- Job: stands under each leg of a countertop drink dispenser, so that the machine neither slides nor marks the counter.
- Leg: round steel, 22 mm across, with a 0.5 mm chamfer at its lower end. A groove 21.1 mm across runs from 2.5 to 4.5 mm above that end. The leg's length will be set to suit the foot.
- The foot must stay on when the machine is lifted, yet be replaceable by hand.
- Load: the filled machine weighs 38 kg. Tipped for cleaning it stands on two feet, so 190 N each.
- Surroundings: wet counter, juice, kitchen grease, detergent.
- 16,000 a year.

The foot needs grip, some give and resistance to grease, so it is NBR rubber, compression moulded in one piece.

The sole is 4 mm thick. The leg's end bears on about 346 mm², so 190 N gives 0.55 MPa, which is modest for rubber.

A socket 6 mm deep and 21.6 mm across grips the 22 mm leg with 0.4 mm of stretch. Inside it, a bead 2 mm high narrows the bore to 21.1 mm and sits in the leg's groove, so that lifting the machine does not leave the foot behind. The bead stands only 0.25 mm proud on each side, a small undercut that the rubber can be pulled off in the mould.

The outside is 35 mm across and 10 mm high, wider than the leg for stability. Its edges have 2 mm radii, which leave no sharp lip to collect dirt.

CAD program (FreeCAD, mm):

```python
"""Foot, with its underside at z = 0; BEAD_Z counts from the leg's lower end, which rests on the sole at z = 4."""

import FreeCAD as App
import Part
from FreeCAD import Vector

LEG_D = 22
FOOT_D, FOOT_H, FOOT_SOLE = 35, 10, 4
FOOT_GRIP, BEAD_D, BEAD_Z = 0.4, 21.1, (2.5, 4.5)  # a bead in the foot sits in a groove of the leg

bead_base = Vector(0, 0, FOOT_SOLE + BEAD_Z[0])
bead_h = BEAD_Z[1] - BEAD_Z[0]
foot_bead = Part.makeCylinder((LEG_D + 1) / 2, bead_h, bead_base).cut(
    Part.makeCylinder(BEAD_D / 2, bead_h, bead_base)
)

foot = Part.makeCylinder(FOOT_D / 2, FOOT_H)
rims = [e for e in foot.Edges if isinstance(e.Curve, Part.Circle)]
foot = foot.makeFillet(2, rims)

socket = Part.makeCylinder((LEG_D - FOOT_GRIP) / 2, FOOT_H - FOOT_SOLE, Vector(0, 0, FOOT_SOLE))
result = foot.cut(socket).fuse(foot_bead).removeSplitter()
Part.show(result)
```
